- Carries one side of a robot's elbow in its bearing, on the side where the belt pulls.
- All distances run from the bearing's outer face toward the elbow.
- Bearing: 6805 in the upper arm's cheek, 0 to 7 mm; bore 25 mm, inner ring 28.8 mm across.
- The elbow's printed housing begins at 8 mm and must keep this 1 mm gap to the cheek. It is solid round the axis to 22 mm; from there to 33 mm, where the roll motor's room begins, a cable way, 18 mm wide, opens it on two sides.
- The belt runs on the housing's rim, from 9.5 to 24.5 mm, and pulls with up to 250 N.
- Leads pass through the middle. A spool's spigot, 19.7 mm across and 27 mm long, is glued in from the bearing's side.
- The housing swings through 266° and must not turn on this part.
- Need: 100 a year, for indoor use.

The spool's spigot sets the bore at 20 mm and the bearing sets the journal at 25 mm, 7 mm long. What remains to choose is the hold in the housing.

Plastic creeps under a concentrated load, so the seat is long. It is 28 mm across and enters the housing by 20 mm, from 8 to 28 mm, so the belt's whole width lies over it. Even without the last 6 mm, which the cable way opens, the pull presses on 28 × 14 = 392 mm², about 0.64 MPa on average. But the bearing holds the stub at 3.5 mm, and the middle of those 14 mm lies at 15 mm, so the pull also tilts the stub in its seat. With this lever of 11.5 mm that adds 6 × 250 × 11.5 / (28 × 14²) = 3.1 MPa at the housing's mouth, about 3.8 MPa in all. The housing's PETG yields at about 45 MPa, so less than a tenth of that is low enough against creep.

The same 28 mm diameter forms the bearing's shoulder and stays inside the 28.8 mm inner ring. It is 21 mm long, one more than the seat, and that last millimetre keeps the housing off the cheek.

6061-T6 tube needs little boring and is light out on the arm. The stub is turned, then knurled where it is pressed into the print, so that it can't turn there. Both ends of the bore are chamfered for the leads.

CAD program (FreeCAD, mm):

```python
"""Far elbow stub. Knurled where it sits in the print."""

import FreeCAD as App
import Part
from FreeCAD import Vector

LEAD_IN = 0.5  # chamfer on shafts and seats
AXLE_BORE = 20
FAR_STUB = [(25, 7), (28, 21)]


def length(steps):
    return sum(step for _, step in steps)


def turn(steps, bore, edge=LEAD_IN):
    """Stacks a stepped shaft along z; a bore runs through and is chamfered for the cables."""
    top = length(steps)
    shafts, z = [], 0
    for d, step in steps:
        shafts.append(Part.makeCylinder(d / 2, step, Vector(0, 0, z)))
        z += step
    shaft = shafts[0].multiFuse(shafts[1:]).removeSplitter()
    shaft = shaft.cut(Part.makeCylinder(bore / 2, top))

    # only its two ends are chamfered
    ends = [e for e in shaft.Edges
            if min(abs(e.CenterOfMass.z), abs(e.CenterOfMass.z - top)) < 1e-4]
    return shaft.makeChamfer(edge, ends)


stub = turn(FAR_STUB, AXLE_BORE)

result = stub
Part.show(result)
```
